Two cables from an actuator end in two plugs, which lie loose in the machine until the fitter connects them; a cover over both should keep them together and protect them from knocks and dust. The cables are 5 mm thick and lie side by side, 5.6 mm between centres. Side by side the plugs take 17.2 x 15 mm, and the longer one is 19.6 mm long. Their mating halves come in from the open end. The cables must be free to bend where they enter. There is no load beyond handling, and 3,000 a year are wanted.

The cover has to be soft, so that it bends with the cables and takes knocks without cracking: a boot moulded in TPE with a wall of 1.2 mm.

It is 65 mm long. The first 15 mm is a flat neck, 9.6 x 4.6 mm inside at its end, which grips both cables. From there it widens over 22 mm to a square that is 22 mm outside and 19.6 inside at the mouth, enough for the two plugs side by side. The square part is 28 mm long, so it covers the longer plug and the start of its mating half.

The inside widens all the way from neck to mouth, by 1 degree a side where it is straight. The boot therefore comes off one long core, with no split in the mould's inside.

The neck has to grip: with 0.2 mm of play a side, the boot could slide back along the cables and bare the plugs. Nothing holds the cables apart in it, so they close up until they touch, and together measure 10 x 5 mm. A neck sized for 5.6 mm between centres would be 0.6 mm wider and hardly grip. At 9.6 x 4.6 mm, with corners of 2.2 mm, it is 0.2 mm a side too small and grips the cables over about its first 10 mm, yet the fitter can still push it back by hand.

The mouth is open, 19.6 mm square, and alone would let dust reach the contacts until the plugs are connected. Each boot is therefore delivered in a small polythene bag, taped to the cables behind the neck, which the fitter takes off.

CAD program (build123d, mm):

```python
"""Sleeve. A soft boot over both plugs; Z = 0 is its neck."""

import math
from build123d import *

DRAFT = 1
SLOPE = math.tan(math.radians(DRAFT))
CABLE_D = 5
NECK_GRIP = 0.2  # a side, on the two cables closed up until they touch
SLEEVE_L, SLEEVE_S, SLEEVE_WALL, SLEEVE_NECK, SLEEVE_FLARE = 65, 22, 1.2, 15, 37


def sleeve_form(wall):
    """The sleeve's inside, grown by wall."""
    neck_w, neck_h = 2 * CABLE_D - 2 * NECK_GRIP, CABLE_D - 2 * NECK_GRIP
    inside = SLEEVE_S - 2 * SLEEVE_WALL
    mouth_draft, neck_draft = 2 * SLOPE * (SLEEVE_L - SLEEVE_FLARE), 2 * SLOPE * SLEEVE_NECK
    stations = [(0, neck_w, neck_h, 2.2), (SLEEVE_NECK, neck_w + neck_draft, neck_h + neck_draft, 2.2 + neck_draft / 2),
                (SLEEVE_FLARE, inside - mouth_draft, inside - mouth_draft, 3 - mouth_draft / 2), (SLEEVE_L, inside, inside, 3)]
    with BuildPart() as form:
        for z, wide, high, radius in stations:
            with BuildSketch(Plane.XY.offset(z)):
                RectangleRounded(wide + 2 * wall, high + 2 * wall, radius + wall)
        loft(ruled=True)
    return form.part


with BuildPart() as sleeve:
    add(sleeve_form(SLEEVE_WALL))
    add(sleeve_form(0), mode=Mode.SUBTRACT)

result = sleeve.part
```
